This shaft is fixed to the swinging arm of a roundness tester, turns in a carriage and carries the arm's end stops.

Depths count rightward from the carriage's left face:
- The arm's flat side lies 27 mm to the left, with a 20 H7 bore and four M4 threads 20 mm from the axis, along and across the arm. Closed, the arm rises forward at 9.5°.
- Dry PTFE-lined bushes, 15 mm bore, at 9.5 to 24.5 and 32.5 to 47.5 mm.
- Thrust washers, outer faces at 7.5 and 49.5 mm. Keep 0.3 mm end play, however tightly the shaft is secured.
- A pocket 9 mm deep, open below, with two flat stop walls 15 mm from the axis, starting at 18 mm radius. The rear one is upright; the front one slopes down and forward, 34° off upright. Swing: 105°.
- A lever 12 mm wide, centred 8 mm left of the face, needs a seat 15 mm behind the axis, upright with the arm closed. Its two M4 screws then lie 4 and 13 mm below the axis.

A hand may push 150 N in any direction, 332 mm from the axis. 800,000 openings a year, in copper dust. 60 shafts a year.

Arm flange, stops and bearing journal are one piece, so no joint lies between them. It is turned from C45, milled, ground between centres and nickel-plated.

- **Arm end:** a 20 mm spigot centres the arm, and a 50 x 6 mm flange takes four M4 screws.
- **Cam:** the 30 mm boss grows into a nose with two flats, 105° − 34° = 71° apart. A closing push makes 150 × 0.332 = 50 N m. At a mean lever of 14 mm that is 3.5 kN on 66 mm² of flat, or 53 MPa.  The rear flat also seats the lever, with two M4 threads.
- **Journal:** 14.97 mm, ground because the bushes run dry. A sideways push bends it most at the 14.57 mm grinding relief: 50 N m / 304 mm³ = 164 MPa, about half of C45's yield.
- **Nut end:** the journal stops at a shoulder 49.8 mm deep. The M12 nut clamps its washer there, so 0.3 mm of play stays and the nut doesn't brake the arm. The brief asks for this at any torque, and there the part as drawn fails: between its chamfer and the washer's 12.5 mm bore, the shoulder bears on only 31 mm². The 80 N m usual for M12 would make 33 kN, or about 1,100 MPa, and crush the shoulder. The thread must become M8, with a washer bored 8.4 mm: the shoulder then bears on 98 mm², and even the 24 kN that tears an M8 thread in C45 makes only 245 MPa there, below yield. Until then, tighten the M12 lock nut by 10 N m beyond the torque that its insert takes to turn, which makes 4.2 kN, or 136 MPa.

The part in CadQuery (millimetres):

```python
"""Pivot shaft.

Origin on its axis, in the arm's flat side, 27 mm left of the carriage's left face.
x runs along the arm toward its nose, z leftward; the brief's depths run along -z.
"""

import math
import cadquery as cq

UP, DOWN = (0, 0, 1), (0, 0, -1)
PITCH = {3: 0.5, 4: 0.7, 5: 0.8, 6: 1, 8: 1.25, 10: 1.5, 12: 1.75}
TAP_DRILL = {3: 2.5, 4: 3.3, 5: 4.2, 6: 5, 8: 6.8, 10: 8.5, 12: 10.2}
CLEARANCE = {3: 3.4, 4: 4.5, 5: 5.5, 6: 6.6, 8: 9}
GRIND_RELIEF_W, GRIND_RELIEF_DEPTH = 2, 0.2  # run-out for the wheel at a ground shoulder
CENTRE_DEPTH = 3  # 60 degree centre hole
DRILL_POINT = 0.3  # length of a 118 degree point, in diameters
LEAD_IN, EDGE = 0.5, 1  # chamfers
COLUMN_X = 53
CARRIAGE_W = 60
ARM_X = -4
ARM_TILT = 9.5
HUB_FLANGE_D, HUB_FLANGE_T, HUB_BOSS_D = 50, 6, 30
HUB_SPIGOT_D, HUB_SPIGOT_L, HUB_SPIGOT_PLAY = 20, 4, 0.04
HUB_SCREWS = [(20, 0), (0, 20), (-20, 0), (0, -20)]
HUB_L = COLUMN_X - CARRIAGE_W / 2 - ARM_X
PIVOT_D, PIVOT_PLAY = 15, 0.03
CAM_R, CAM_ANGLE = 24, -135  # nose of the stop cam on the shaft's boss
CAM_FLANK = 180 + CAM_ANGLE + ARM_TILT  # from the nose to each flank's normal; with the arm down the rear flank stands upright
CAM_ROOM_DEPTH = 9
NUT_ROOM_FLOOR = 48
SLIDE_WASHER, PIVOT_END_PLAY = (16, 30, 1.5), 0.3  # ISO 6525: bore, outside, thickness
CAM_END = CAM_ROOM_DEPTH - SLIDE_WASHER[2]
PIVOT_SHOULDER = NUT_ROOM_FLOOR + SLIDE_WASHER[2] + PIVOT_END_PLAY  # the nut clamps its washer here, at 10 N m beyond its running torque, and so doesn't brake the arm
PIVOT_M = 12
PIVOT_END = 71
LEVER_X = -38
LEVER_Z = ARM_X - COLUMN_X - LEVER_X  # its middle on the arm
LEVER_SCREW_DROPS, LEVER_THREAD_L = (4, 13), 10


def polar(radius, angle):
    return radius * math.cos(math.radians(angle)), radius * math.sin(math.radians(angle))


def disc(d, z0, z1):
    """A round step on the z axis."""
    return cq.Workplane("XY", origin=(0, 0, min(z0, z1))).circle(d / 2).extrude(abs(z1 - z0))


def tap(m, depth):
    """Cutter for a blind tapped hole along +x, drilled three pitches deeper than the thread."""
    drill_r, drill_depth = TAP_DRILL[m] / 2, depth + 3 * PITCH[m]
    return (
        cq.Workplane("XY")
        .polyline([
            (0, 0),
            (0, m / 2),
            (depth, m / 2),
            (depth, drill_r),
            (drill_depth, drill_r),
            (drill_depth + DRILL_POINT * TAP_DRILL[m], 0),
        ])
        .close()
        .revolve(360, (0, 0, 0), (1, 0, 0))
    )


def stop_cam(length):
    """The boss, drawn out to a nose between two flat flanks."""
    r = HUB_BOSS_D / 2
    nose_half = CAM_FLANK - math.degrees(math.acos(r / CAM_R))
    return (
        cq.Workplane("XY")
        .moveTo(*polar(r, CAM_ANGLE - CAM_FLANK))
        .lineTo(*polar(CAM_R, CAM_ANGLE - nose_half))
        .threePointArc(polar(CAM_R, CAM_ANGLE), polar(CAM_R, CAM_ANGLE + nose_half))
        .lineTo(*polar(r, CAM_ANGLE + CAM_FLANK))
        .threePointArc(polar(r, CAM_ANGLE + 180), polar(r, CAM_ANGLE - CAM_FLANK))
        .close()
        .extrude(-length)
    )


d = PIVOT_D - PIVOT_PLAY
cam_end, seat_end, tip = [-HUB_L - depth for depth in (CAM_END, PIVOT_SHOULDER, PIVOT_END)]

shaft = (
    disc(HUB_FLANGE_D, -HUB_FLANGE_T, 0).faces("<Z").edges().chamfer(LEAD_IN)
    .union(disc(HUB_SPIGOT_D - HUB_SPIGOT_PLAY, 0, HUB_SPIGOT_L).faces(">Z").edges().chamfer(LEAD_IN))
    .union(stop_cam(-cam_end))
    .union(disc(d - 2 * GRIND_RELIEF_DEPTH, cam_end - GRIND_RELIEF_W, cam_end))
    .union(disc(d, seat_end, cam_end - GRIND_RELIEF_W).faces("<Z").edges().chamfer(LEAD_IN))  # ground, to run in both bushes
    .union(disc(PIVOT_M, tip, seat_end).faces("<Z").edges().chamfer(EDGE))
)

for drop in LEVER_SCREW_DROPS:
    shaft = shaft.cut(
        tap(4, LEVER_THREAD_L)
        .translate((-HUB_BOSS_D / 2, -drop, LEVER_Z))
        .rotate((0, 0, 0), (0, 0, 1), -ARM_TILT)
    )

for z, inward in ((HUB_SPIGOT_L, DOWN), (tip, UP)):  # it is ground between centres
    centre = cq.Solid.makeCone(
        CENTRE_DEPTH * math.tan(math.radians(30)), 0, CENTRE_DEPTH, cq.Vector(0, 0, z), cq.Vector(*inward)
    )
    shaft = shaft.cut(cq.Workplane(obj=centre))

shaft = shaft.cut(cq.Workplane("XY").pushPoints(HUB_SCREWS).circle(CLEARANCE[4] / 2).extrude(-HUB_FLANGE_T))

result = shaft
```
